This case holds the reduction gears between a motor and a floor robot's sweeping roller. Axes in mm: x forward from the robot's centre, y above the floor, z to the right from the case's motor face. A flat lid closes it at z 9, held by two ST2.2 screws at (-49.6, 27.2) and (-0.9, 54.1).

- Roller axis (-37, 19): gear 22.6 across. Its nylon hub, 9.6 across, passes out to z -7.5 and turns at 1,200 rpm.
- Idler (-29.3, 33.5): gear 34.6 across on a 2 mm steel pin.
- Motor (-11.8, 46.2), on the -z side: boss 10, two M2.5 screws 16 apart.
- Roller housing: a half-round seat, 12.7 across, over the roller axis, and two screw posts, tops at y 49, at x -38.5 and -30, z -9.5, for ST2.9.
- Belly of the robot, y 10 to 12.5: an opening for the case's lower end, x -49.5 to -23, z -0.3 to 11.

The roller takes 0.04 N m, and 0.12 N m in a jam. Dust and hair are all around. Make 50,000 a year.

The nylon hub needs a bearing, so the case itself is made of acetal and serves as one. In a jam the teeth push with 0.12 / 0.0108 = 11 N. Over a bore 9.6 mm wide and 9 mm long, that is 0.13 MPa on average, light enough to do without a bush.

The bore lies in a nose 12.6 mm across, which also centres the case in the housing. A shelf reaches over the two posts and takes the screws from above; a slide in the mould forms both holes.

The outline is a belt round the three shafts, with 1.5 mm walls and about 0.6 mm of room round the largest gear. The idler's pin is pressed 4.5 mm deep, into a boss that stands out on the motor side and so takes no depth from the gears. A 10.1 mm hole locates the motor by its boss, which sets the gear distance.

CAD program (build123d, mm):

```python
"""Roller gear case. Its round end shows through the belly; x is forward, y up and z to the right."""

import math
from build123d import *

WALL = 2.5
THIN = 1.5
DRAFT, TALL_DRAFT = 1.0, 0.55
PILOT = 2.3
CLEAR = 3.2
SMALL_BOSS = 4.8
SMALL_PILOT = 1.75
COARSE = 0.8
PINION = 12
GEAR_PIN = 2
PIN_PRESS = GEAR_PIN - 0.05
ROLLER_TEETH = (42, 14, 27)
ROLLER = (-37, 19)
TROUGH_X = (-78, 75)
DRIVE_X, DRIVE_DEPTH, DRIVE_END_R, DRIVE_NOSE = 82.5, 9, 13.5, 12.6
DRIVE_SCREWS = [(73, -38.5), (73, -30)]
DRIVE_SHELF = 49
ROLLER_PIN_FOOT = -2.8


def polar(r, angle, about=(0, 0)):
    return about[0] + r * math.cos(math.radians(angle)), about[1] + r * math.sin(math.radians(angle))


def bearing(a, b):
    return math.degrees(math.atan2(b[1] - a[1], b[0] - a[0]))


def disc(d, *at):
    with BuildSketch() as s:
        with Locations(*(at or [(0, 0)])):
            Circle(d / 2)
    return s.sketch


def outline(points, r=0):
    with BuildSketch() as s:
        turn = sum(a[0] * b[1] - b[0] * a[1] for a, b in zip(points, [*points[1:], points[0]]))
        Polygon(*(points if turn > 0 else points[::-1]), align=None)
        if r:
            fillet(s.vertices(), r)
    return s.sketch


def rect(x0, x1, y0, y1, r=0):
    return outline([(x0, y0), (x1, y0), (x1, y1), (x0, y1)], r)


def hull(*circles):
    """The outline of a belt round circles (centre, radius), taken anticlockwise."""
    pairs = list(zip(circles, [*circles[1:], circles[0]]))
    normals = [bearing(a, b) - math.degrees(math.acos((ra - rb) / math.dist(a, b))) for (a, ra), (b, rb) in pairs]
    with BuildSketch() as s:
        with BuildLine():
            for k, ((a, ra), (b, rb)) in enumerate(pairs):
                CenterArc(a, ra, normals[k - 1], (normals[k] - normals[k - 1]) % 360)
                Line(polar(ra, normals[k], a), polar(rb, normals[k], b))
        make_face()
    return s.sketch


def prism(sketch, z0, z1, draft=0, plane=Plane.XY):
    """The sketch drawn from z0 to z1; it narrows by the draft on the way."""
    solids = []
    for face in sketch.faces():
        solid = Solid.extrude(Pos(0, 0, z0) * face, (0, 0, z1 - z0))
        if draft:
            sides = [f for f in solid.faces() if f.bounding_box().size.Z > abs(z1 - z0) / 2]
            solid = solid.draft(sides, Plane((0, 0, z0), z_dir=(0, 0, z1 - z0)), draft)
        solids.append(plane.location * solid)
    return solids[0] if len(solids) == 1 else Part(solids)


def pad(sketch, z0, z1, draft=0, plane=Plane.XY):
    add(prism(sketch, z0, z1, draft, plane))


def pocket(sketch, z0, z1, draft=0, plane=Plane.XY):
    add(prism(sketch, z0, z1, draft, plane), mode=Mode.SUBTRACT)


def turned(profile, at=(0, 0)):
    """A profile of (radius, z) points, or a sketch of one, revolved about an upright axis."""
    with BuildPart() as p:
        with BuildSketch(Plane.XZ):
            add(outline(profile) if isinstance(profile, list) else profile)
        revolve(axis=Axis.Z)
    return Pos(*at) * Rot(0, 0, -90) * p.part


def lean(height, draft=TALL_DRAFT):
    return height * math.tan(math.radians(draft))


def bores(spots, mouth, end, d, draft=0):
    """Holes with a lead-in at their mouth."""
    way = math.copysign(0.4, end - mouth)
    hole = turned([(0, mouth), (d / 2 + 0.3, mouth), (d / 2, mouth + way), (d / 2 - lean(abs(end - mouth), draft), end), (0, end)])
    add([Pos(*at) * hole for at in spots], mode=Mode.SUBTRACT)


def pilots(spots, mouth, end, d=PILOT):
    """Blind holes for thread-forming screws."""
    bores(spots, mouth, end, d, TALL_DRAFT)


ROLLER_STAGES = [(ROLLER_TEETH[2], ROLLER_TEETH[1]), (ROLLER_TEETH[0], PINION)]  # 6.75 to 1
IDLER_AT = polar(COARSE * sum(ROLLER_STAGES[0]) / 2, 62, ROLLER)
ROLLER_MOTOR = polar(COARSE * sum(ROLLER_STAGES[1]) / 2, 36, IDLER_AT)
ROLLER_MOTOR_TURN = bearing(IDLER_AT, ROLLER_MOTOR) + 90
DRIVE_LID_SCREWS = [polar(15, 147, ROLLER), polar(13.5, 36, ROLLER_MOTOR)]
ROLLER_FACE = (10, 16, 2.5)


def face_screws(face, centre=(0, 0), turn=0):
    return [polar(face[1] / 2, turn + k * 180, centre) for k in range(2)]


def motor_seat(face, centre, turn, mouth, end):
    """The pilot that centres a motor by its boss, and the holes of its screws."""
    bores([centre], mouth, end, face[0] + 0.1)
    pocket(disc(face[2] + 0.2, *face_screws(face, centre, turn)), mouth, end)


def drive_plan(less=0):
    return hull((ROLLER, DRIVE_END_R - less), (IDLER_AT, 19.4 - less), (ROLLER_MOTOR, 14 - less), (IDLER_AT, 19.4 - less))


lobes = disc(SMALL_BOSS + 0.4, *DRIVE_LID_SCREWS)
with BuildPart() as p:
    pad(drive_plan() + lobes, 0, DRIVE_DEPTH, TALL_DRAFT)
    pocket(drive_plan(THIN) - lobes, THIN, DRIVE_DEPTH, -TALL_DRAFT)
    pad(disc(DRIVE_NOSE, ROLLER), 0, TROUGH_X[1] - DRIVE_X, TALL_DRAFT)
    pad(rect(DRIVE_SCREWS[0][1] - 3.4, DRIVE_SCREWS[1][1] + 3.4, DRIVE_SHELF - 0.09, DRIVE_SHELF + WALL + 0.09), 0, DRIVE_SCREWS[0][0] - DRIVE_X - 4, TALL_DRAFT)
    pad(disc(5, IDLER_AT), THIN, THIN + 0.2)
    pocket(disc(9.8, ROLLER), THIN, -10, TALL_DRAFT)
    pad(disc(4.6, IDLER_AT), 0, ROLLER_PIN_FOOT - 1, DRAFT)
    bores([IDLER_AT], THIN + 0.2, ROLLER_PIN_FOOT, PIN_PRESS)
    motor_seat(ROLLER_FACE, ROLLER_MOTOR, ROLLER_MOTOR_TURN, 0, THIN)
    pocket(disc(CLEAR, *[(y, x - DRIVE_X) for x, y in DRIVE_SCREWS]), 1 - DRIVE_SHELF, -DRIVE_SHELF - WALL - 1, plane=Plane.XZ)
    pilots(DRIVE_LID_SCREWS, DRIVE_DEPTH, 2, SMALL_PILOT)

result = p.part
```
